Each arm of a cargo drone folds down about one cross pin, by hand, before and after transport.

- The pin joins a fork to a tongue. The fork's ears lie from 7.1 to 15 mm on each side of the arm's centre plane; the tongue between them is 14 mm wide. All holes are 8 mm.
- A locking sleeve with a 48.16 mm bore slides over the whole joint. Its axis is 11 mm from the pin's, and nothing on the pin may touch it.
- The worst load comes when an unlocked arm is dropped on to its stop: about 27 kN across the pin.
- The pin must not wander out, yet must come out for service.
- It works outdoors, in rain.
- Yearly need: 360.

The load shears the pin at two planes, and bends it between them. A 7.96 mm shank has 2 x 49.8 mm², so 27 kN gives 271 MPa. Stainless steel 420, hardened to 48 HRC, carries that shear with room to spare and stands rain. Bending is the harder test. If ears and tongue bear evenly, the moment is 27 kN x (14 + 2 x 7.9 + 4 x 0.1) / 8 = 102 N m, which gives 2060 MPa at the shank's skin, over the steel's yield of about 1360 MPa. The whole section yields only at 7.96³ / 6 x 1360 MPa = 114 N m, so the pin holds, but with only 12% in hand, and it may stay bent. After such a drop it must be taken out, and replaced if it is not straight. The pin is turned from bar and hardened, and its shank is then ground, which leaves 0.04 mm of play in the 8 mm holes.

The sleeve limits the ends. A head 10 mm across and only 1.2 mm high stops 16.2 mm from the centre plane, where the sleeve's bore begins at about 18 mm. At the other end a 6 mm groove, 0.8 mm wide, takes a spring clip just outside the ear, and the pin ends 17.5 mm from the centre plane. The clip comes off for service. A 0.4 mm chamfer leads the pin in.

CAD program (CadQuery, mm):

```python
"""Fold pin, along z: z = 0 is the head's underside, which lies on the ear's outer face, 15 mm from the arm's centre plane."""

import cadquery as cq

PIN_D = 8
EAR_OUT = 15

CLIP_GROOVE = (6, -2 * EAR_OUT - 0.1, 0.8)  # for a DIN 6799 clip: diameter, near flank, width
PIN_HEAD, PIN_HEAD_D, PIN_END, PIN_SHANK = 1.2, 10, -32.5, PIN_D - 0.04
HEAD_CHAMFER, END_CHAMFER = 0.3, 0.4


def pin_section():
    r, head, (groove, near, width) = PIN_SHANK / 2, PIN_HEAD_D / 2, CLIP_GROOVE
    return (
        cq.Workplane("XZ")
        .polyline([
            (0, PIN_HEAD),
            (head - HEAD_CHAMFER, PIN_HEAD),
            (head, PIN_HEAD - HEAD_CHAMFER),
            (head, 0),
            (r, 0),
            (r, near),
            (groove / 2, near),
            (groove / 2, near - width),
            (r, near - width),
            (r, PIN_END + END_CHAMFER),
            (r - END_CHAMFER, PIN_END),
            (0, PIN_END),
        ])
        .close()
    )


result = pin_section().revolve(360, (0, 0, 0), (0, 1, 0))
```
